- 100 a year, for a robot that carries water-borne paint and putty.
- Job: lets the operator pour paint through the cabinet's cover into the barrel below it.
- Datum: the top face of the barrel's lid, a 1.5 mm stainless sheet with a 166 mm hole.
- The cover's top face lies 134 mm above the datum. Its rubber grommet has a 170 mm bore on the same axis and reaches from 4 mm below that face to 1.5 mm above it.
- A push-on rubber cap for a 170 mm outside diameter closes the top and reaches 13 mm down.
- The cover comes off by lifting it 25 mm and then drawing it back.
- Loads: the cap's push and knocks from a bucket.
- It is scrubbed together with the lid.

Lid, grommet and cap all share one axis, so a plain stainless tube does the whole job. 170 x 2 mm is not a stock size, the nearest being 168.3 mm, so the tube is rolled from a 2 mm sheet blank of 149 x 528 mm. Its seam is welded and ground flush inside and out. A plain cut would leave the top rim sharp where hands scrub it and the cap is pushed on, so both edges of the rim are broken by 0.5 mm. The foot's edges stay square, to meet the lid's hole without a groove. Grade 304 withstands wet paint and welds to the lid.

The outside is 170 mm to suit the grommet and the cap. A 2 mm wall makes the bore 166 mm, flush with the lid's hole, so there is no inner step for putty to dry on. That wall is also stiff enough for knocks and easy to weld to a 1.5 mm lid.

The tube is 149 mm long and stands 15 mm above the cover. The cap's 13 mm and the grommet's 1.5 mm fit within that, with 0.5 mm to spare. Its top is 19 mm above the grommet's lower edge, less than the 25 mm lift, so the cover still clears the neck when it is taken off.

The part in OpenSCAD (millimetres):

```openscad
// Filler neck.

$fn = 240;

EDGE = 0.5;  // broken off the rim only; the foot stays square
FRAME_Z = 462;
TUBE_H = 60;
TOP_T = 8;
FLOOR_Z = FRAME_Z + TUBE_H + TOP_T;  // deck and cabinet stand here
BARREL_H = 498;
BARREL_T = 1.5;
RIM_SEAL = 2;
LEDGE_Z = 1167;
FILLER_D = 170;

LID_Z = FLOOR_Z + BARREL_T + BARREL_H + RIM_SEAL;

// A tube about z, with both edges of its upper end chamfered.
module sleeve(outer, inner, z0, z1, edge = 0) {
    rotate_extrude()
        polygon([
            [inner / 2, z0],
            [outer / 2, z0],
            [outer / 2, z1 - edge],
            [outer / 2 - edge, z1],
            [inner / 2 + edge, z1],
            [inner / 2, z1 - edge]
        ]);
}

// the rim is chamfered for hands and the cap
sleeve(FILLER_D, FILLER_D - 4, 0, LEDGE_Z + 15 - LID_Z - BARREL_T, EDGE);
```
